Four charge lamps sit on a board inside a battery's end cap, and their light must reach the outside through four openings, each 2 mm wide and 8 mm high, in a wall 2.4 mm thick. From the cap's centreline the openings are at -27, -17.5, -8 and +1.5 mm; the board's face is 4 mm behind the wall, a screw boss begins at -30.5 mm and a push button's hole at +12.7 mm. The piece carries no load but must stay in place when the battery is dropped and keep dust out of the openings, and 600 are needed a year.

One clear piece fills all four openings, so nobody has to place four slivers. It is moulded in polycarbonate, which is clear and survives drops.

- **Back:** a strip 1.5 mm thick, 33.5 mm long and 12 mm high joins the windows and gives a broad face to bond to the wall. It ends 1 mm short of the screw boss and leaves 2.5 mm to the board.
- **Windows:** each is 1.8 x 7.8 mm, 0.1 mm smaller all round than its opening. They are 2 mm high and end 0.4 mm below the cap's outer face, where they do not get scratched.

All windows point the same way, so a plain two-part mould parted on the back is enough. Some light will spill along the common strip into the next window; the 9.5 mm pitch keeps the lamps readable, which a sample must confirm.

CAD program (CadQuery, mm):

```python
"""Light guide. x points outwards, with the cap's outer face at x = 202; the cap's centreline is y = z = 0, and the lamps are spaced along y."""

import cadquery as cq

PACK_WALL = 2.4
PACK_FACE = 202
LAMPS_Y = (-27, -17.5, -8, 1.5)
LAMP = (2, 8)

inside = PACK_FACE - PACK_WALL
result = (
    cq.Workplane("YZ", origin=(inside - 1.5, 0, 0))
    .center((LAMPS_Y[0] + LAMPS_Y[-1]) / 2, 0)
    .rect(LAMPS_Y[-1] - LAMPS_Y[0] + 5, 12)
    .extrude(1.5)
)
lamps = (
    cq.Workplane("YZ", origin=(inside, 0, 0))
    .pushPoints([(y, 0) for y in LAMPS_Y])
    .rect(LAMP[0] - 0.2, LAMP[1] - 0.2)
    .extrude(PACK_WALL - 0.4)
)
result = result.union(lamps)
```
